This part runs along the top inner edge of an aluminium robot hull. It holds the removable deck down on a soft gasket and passes the arm's load into the side plate.

Measure from its rear end. It fills the 880.4 mm between two end bars and lies against the flat side plate. M5 deck screws come down at 93.5, 213.5, 333.5, 453.5, 568.5, 683.5 and 803.5 mm, all 8.2 mm from the plate. They reach 10 to 11 mm below the part's top face, and go in with thread locker, which also seals them against rain. Two cross bars, 31.75 mm wide and 25.4 mm deep, meet its inner side at 606.5 and 730.5 mm; we cut them to suit your width. Each brings up to 1.5 kN, up or down.

The hull is a welded aluminium structure and gets painted. Rain and mud stay above the gasket. We need 60 a year, two per robot.

The rail has to join a welded aluminium hull, carry threads and give the gasket a flat land. A plain bar does all three, so I saw it from 19.05 x 15.875 mm flat bar in 6061-T6 and mill nothing.

- **Width:** with the screws 8.2 mm from the plate, 19.05 mm leaves about 8 mm of metal inboard of each thread.
- **Height:** 15.875 mm holds the whole 10 to 11 mm of screw, at least two diameters, and gives the cross bars a deep face to be welded to.
- **Holes:** seven M5 threads go right through, so there are no blind holes to clean of chips or paint. They are drilled and tapped after the hull is welded, because welding would pull them out of line with the deck.

The screw row lies 1.3 mm off the bar's middle. As the holes go through, the same piece turned over serves the other side.

CAD program (CadQuery, mm):

```python
"""Deck rail. Turned over for the other side.

x = 0 lies 533.5 mm ahead of the rear end; y and z start from the bar's middle. The side plate is on +y, and the top face on +z.
"""

import cadquery as cq

PLATE = 4.76
SHEET = 3.42
HULL_HALF = 188
INNER_HALF = HULL_HALF - PLATE
TAIL_X = -556
DECK_FRONT_X = 385
RAIL_W, RAIL_H, FRONT_BAR_W = 19.05, 15.875, 38.1
RAIL_FROM, RAIL_TO = TAIL_X + SHEET + RAIL_W, DECK_FRONT_X - FRONT_BAR_W
DECK_SCREW_Y, DECK_SCREW_X, CLEAT_SCREW_X = 175, (-440, -320, -200, -80, 270), (35, 150)

result = (
    cq.Workplane("XY", origin=(RAIL_FROM, 0, 0))
    .box(RAIL_TO - RAIL_FROM, RAIL_W, RAIL_H, centered=(False, True, True))
    .copyWorkplane(cq.Workplane("XY", origin=(0, 0, RAIL_H / 2)))
    .pushPoints([(x, DECK_SCREW_Y - INNER_HALF + RAIL_W / 2) for x in DECK_SCREW_X + CLEAT_SCREW_X])
    .hole(5)  # M5
)
```
